- Hollow pivot at the rear of a tilting mixer tub. It also houses the seal and bearing of a 20 mm shaft that enters the tub.
- Distances run outward from the outer face of the tub's end wall, which is 1.52 mm thick.
- Lip seal 20 x 30 x 5, fitted from the tub and flush with the wall's inner face.
- Ball bearing 20 x 37 x 9, from 6.5 to 15.5 mm, fitted from outside and held both ways.
- A plastic bush of 44 mm bore, in the stand, from 0.5 to 12 mm. The stand must be kept on, with 0.5 mm of float.
- A knob with an M42 x 1.5 thread seats on the end, at 33 mm, and reaches back to 22.5.
- Carries half of a full tub, about 100 N.
- Meat and salt inside, washing outside. 2,000 a year.

Everything here is round and on one axis, so it is turned from 304 bar. A 38 mm spigot is welded into the end wall; the seats are bored after that, because welding would pull them out of true.

The seal's pocket opens to the tub and the bearing's to the outside. A ledge with a 26 mm bore stands between them, and the bearing seats on its outer side, relieved by 1 mm so that only the outer ring touches.

The body is 43.8 mm in diameter, to turn in the bush. The nose steps down to M42, so that bush and circlip pass over the thread. The 37 mm bore runs out through the nose to let the bearing in.

Two circlip grooves are needed, an inner one for the bearing and an outer one for the stand. They lie 1.1 mm apart lengthwise, so neither thins the wall under the other, and at least 2.2 mm remains under each.

The model, in CadQuery:

```python
"""Rear trunnion."""

import cadquery as cq

TUB_T = 1.52
PLATE_T = 3.04
TIGHT = 0.01
BREAK = 0.5
M42 = 42
TUB_BEARING = (20, 37, 9)
SEAL = (20, 30, 5)
SEAL_AT = -TUB_T
TUB_BEARING_AT = 6.5
CLIP_AT = TUB_BEARING_AT + TUB_BEARING[2]
CLIP_GROOVE_D = 39
CLIP_GROOVE_W = 1.6
PIVOT_GROOVE_D = 41.5
PIVOT_GROOVE_W = 1.85
TRUNNION_L, REAR_TRUNNION_L, TRUNNION_SPIGOT_D, TRUNNION_PLAY = 20, 33, 38, 0.18
BUSH_BORE = 44
BUSH_FLANGE_T = 2
RING_T = 6.5
SEAT_LEDGE = 2
SEAT_RELIEF = 1
TUB_FLOAT = 0.5  # each way, between the bush's flange and the pivot circlip
PLATE_AT = TUB_FLOAT + BUSH_FLANGE_T + RING_T
PLATE_FACE_AT = PLATE_AT + PLATE_T
PIVOT_CLIP_AT = PLATE_FACE_AT + TUB_FLOAT


def turned(start, *steps, edge=BREAK):
    """A stepped round along Z from start, each step a diameter and where it ends, with both ends chamfered."""
    half = [(0, start)]
    for diameter, end in steps:
        half += [(diameter / 2, start), (diameter / 2, end)]
        start = end
    half.append((0, start))
    return (
        cq.Workplane("XZ")
        .polyline(half)
        .close()
        .revolve(360, (0, 0, 0), (0, 1, 0))
        .faces("<Z or >Z")
        .edges()
        .chamfer(edge)
    )


def counterbore(diameter, depth, lead=BREAK):
    """The room of a bore that goes down from z = 0, with a lead-in."""
    r = diameter / 2
    return (
        cq.Workplane("XZ")
        .polyline([(0, 0), (0, -depth), (r, -depth), (r, -lead), (r + lead, 0)])
        .close()
        .revolve(360, (0, 0, 0), (0, 1, 0))
    )


def trunnion(*nose):
    """The seal goes in from the tub and lies flush with its wall; the bearing goes in from outside."""
    steps = [(TRUNNION_SPIGOT_D, 0), (BUSH_BORE - TRUNNION_PLAY, TRUNNION_L), *nose]
    end = steps[-1][1]
    bearing_room = counterbore(TUB_BEARING[1] - TIGHT, end - TUB_BEARING_AT).translate((0, 0, end))
    seal_room = counterbore(SEAL[1], SEAL[2]).rotate((0, 0, 0), (1, 0, 0), 180).translate((0, 0, SEAL_AT))
    return (
        turned(-TUB_T, *steps)
        .copyWorkplane(cq.Workplane("XY", origin=(0, 0, end)))
        .hole(SEAL[1] - 2 * SEAT_LEDGE)
        .cut(bearing_room)
        .copyWorkplane(cq.Workplane("XY", origin=(0, 0, TUB_BEARING_AT)))
        .hole(TUB_BEARING[1] - 2 * SEAT_LEDGE, SEAT_RELIEF)
        .cut(seal_room)
        .copyWorkplane(cq.Workplane("XY", origin=(0, 0, CLIP_AT)))
        .circle(CLIP_GROOVE_D / 2)
        .cutBlind(CLIP_GROOVE_W)
        .copyWorkplane(cq.Workplane("XY", origin=(0, 0, PIVOT_CLIP_AT)))
        .circle(BUSH_BORE / 2)
        .circle(PIVOT_GROOVE_D / 2)
        .cutBlind(PIVOT_GROOVE_W)
    )


result = trunnion((M42, REAR_TRUNNION_L))
```
